A rescue robot's rubber belt runs at 0.64 m/s round two wheels of 100.8 mm radius, 570 mm apart, and must not sag or be pushed in between them, above or below. This piece stands upright inside the loop under one 24.5 mm margin of the belt, beside its drive lugs, on four 14 mm spigots at 130 and 350 mm behind the front axle and 45 mm above and below the axle line; the rear wheel can shift 3 mm forward and 7 mm back. One stone may press 340 N on its edge, grit and water are constant, and four are needed a year.

The belt rubs on this piece all the time, so I make it of HDPE, which slides well on rubber in the wet and doesn't corrode. It is routed from 10 mm sheet, which fits within the margin.

Its two long edges lie 0.5 mm inside the belt's run, 200.6 mm apart. The ends are hollowed round the wheels with 5 mm of air, 2 mm when the rear wheel is fully forward. That leaves horns above and below which support the belt close to the wheels.

Three windows, 164 mm high, take out weight and leave edge strips 18.3 mm deep. A stone presses hardest at the tip of a rear horn, because no spigot stands behind the rear window. The strips above and below that window, 82 mm long, then carry the 340 N forward to the spigots, each bending in an S. Shared evenly, that makes 170 × 82 / 2 / (10 × 18.3² / 6) = 12.5 MPa, about half of HDPE's yield of some 26 MPa; with three quarters of the load on one strip it is 18.7 MPa, which still holds. The webs beside the windows hold the 14.2 mm spigot holes.

The part in FreeCAD (millimetres):

```python
"""Track guide."""

import math
import FreeCAD as App
import Part
from FreeCAD import Vector

TRACK_PITCH = 38
WHEELBASE = 15 * TRACK_PITCH
RUNGS = 17
WHEEL_R = RUNGS * TRACK_PITCH / math.tau
BELT_T = 4
GUIDE_T = 10
GUIDE_POSTS = tuple((y, z) for y in (130, 350) for z in (-45, 45))
POST_SPIGOT = 14
GUIDE_PLAY = 0.5


def rounded(solid, r):
    """The plate with its upright edges rounded."""
    return solid.makeFillet(r, [e for e in solid.Edges if e.BoundBox.ZLength > GUIDE_T / 2])


def guide_face(start, end):
    """What lies inside a belt between its wheels, from x = start to end."""
    under = BELT_T / 2 + GUIDE_PLAY
    h = WHEEL_R - under
    r = WHEEL_R + 3
    y1 = math.sqrt(r**2 - start**2)
    y2 = math.sqrt(r**2 - (WHEELBASE - end)**2)
    lower = Part.makePolygon([Vector(start, -y1), Vector(start, -h), Vector(end, -h), Vector(end, -y2)])
    right = Part.Arc(Vector(end, -y2), Vector(WHEELBASE - r, 0), Vector(end, y2)).toShape()
    upper = Part.makePolygon([Vector(end, y2), Vector(end, h), Vector(start, h), Vector(start, y1)])
    left = Part.Arc(Vector(start, y1), Vector(r, 0), Vector(start, -y1)).toShape()
    return Part.Face(Part.Wire(lower.Edges + [right] + upper.Edges + [left]))


def make_track_guide():
    """The belt's margins slide on its two long edges.."""
    guide = rounded(guide_face(72, WHEELBASE - 72).extrude(Vector(0, 0, GUIDE_T)), 4)
    cuts = []
    for start, end in ((146, 233), (247, 334), (366, 448)):
        cuts.append(rounded(Part.makeBox(end - start, 164, GUIDE_T, Vector(start, -82, 0)), 14))
    for y, z in GUIDE_POSTS:
        cuts.append(Part.makeCylinder((POST_SPIGOT + 0.2) / 2, GUIDE_T, Vector(y, z, 0)))
    return guide.cut(cuts)


result = make_track_guide()
Part.show(result)
```
